Each moving rail of a stacker's mast has an inner channel, 105 deep, 37 wide and 12 thick, in which the carriage runs. Its back needs a second track, for a roller fixed to the outer mast. Design that track: two per truck, 400 a year.

Distances count outward from the inner channel's back, and upward from its lower end.
- The roller is 80.6 in diameter. Its rim lies from 12.5 to 36.5 outward. It carries 6.5 kN fore and aft, and travels between 650 and 2,150 up.
- A pad beside it, whose face lies 8.3 outward, slides on the track's floor and takes side thrust.
- The roller's mount begins 39 outward, and the fixed rail's flanges 41 outward.
- A second roller, on the inner channel itself, reaches 103 up.
- A crown plate closes the top at 2,197.

Inner channel and track together must carry 3.9 kN m of bending. All rolling faces must stay smooth.

A roller track with a floor and two flanges is a channel, so I saw it from mast channel in S355 and weld it back to back with the inner one.

Its inside width is 81 mm, which leaves the 80.6 mm roller 0.4 mm of play. With 8 mm walls the floor leaves the pad 0.3 mm, and the outside is 97 mm. That is 4 mm less than the neighbour at each edge, and the step is where the long fillet welds lie, outside both tracks.

The flanges reach 36 mm outward. They cover nearly the whole rim and stay 3 mm clear of the roller's mount. The load acts about 16 mm from the floor. A long flange, clamped at its root, shares such a load over about 42 mm, so 6.5 kN bends the 8 mm wall to about 230 MPa; S355 yields at 355.

The rail runs from 110 mm up, just above the lower roller, to the crown. The roller never goes below 650 mm, but the full length stiffens the mast: both channels together have about 75,000 mm³, and 3.9 kN m gives 52 MPa.

CAD program (CadQuery, mm):

```python
"""Track rail. The fixed roller runs in it. z = 0 is its lower end, 110 above the inner channel's; y runs outward from that channel's back. INNER_Z and INNER_TOP count from the ground, with the mast lowered."""

import cadquery as cq

RAIL_WALL = 12
INNER_DEEP = 105
INNER_Z = 100
INNER_TOP = 2310
TRACK_WALL, TRACK_WIDE, TRACK_START, CROWN_T = 8, 36, 110, 13
TRACK_DEEP = INNER_DEEP - 2 * (RAIL_WALL - TRACK_WALL)  # the same width inside; the step outside takes the fillet welds
INNER_L = INNER_TOP - CROWN_T - INNER_Z


def both_ways(half):
    """A whole outline from its half on +x."""
    return [*half, *[(-x, y) for x, y in reversed(half)]]


def channel(deep, wide, wall):
    """Its back lies on y = 0, its flanges point to +y."""
    half = [(deep / 2, 0), (deep / 2, wide), (deep / 2 - wall, wide), (deep / 2 - wall, wall)]
    return cq.Workplane("XY").polyline(both_ways(half)).close()


rail = channel(TRACK_DEEP, TRACK_WIDE, TRACK_WALL).extrude(INNER_L - TRACK_START)

result = rail
```
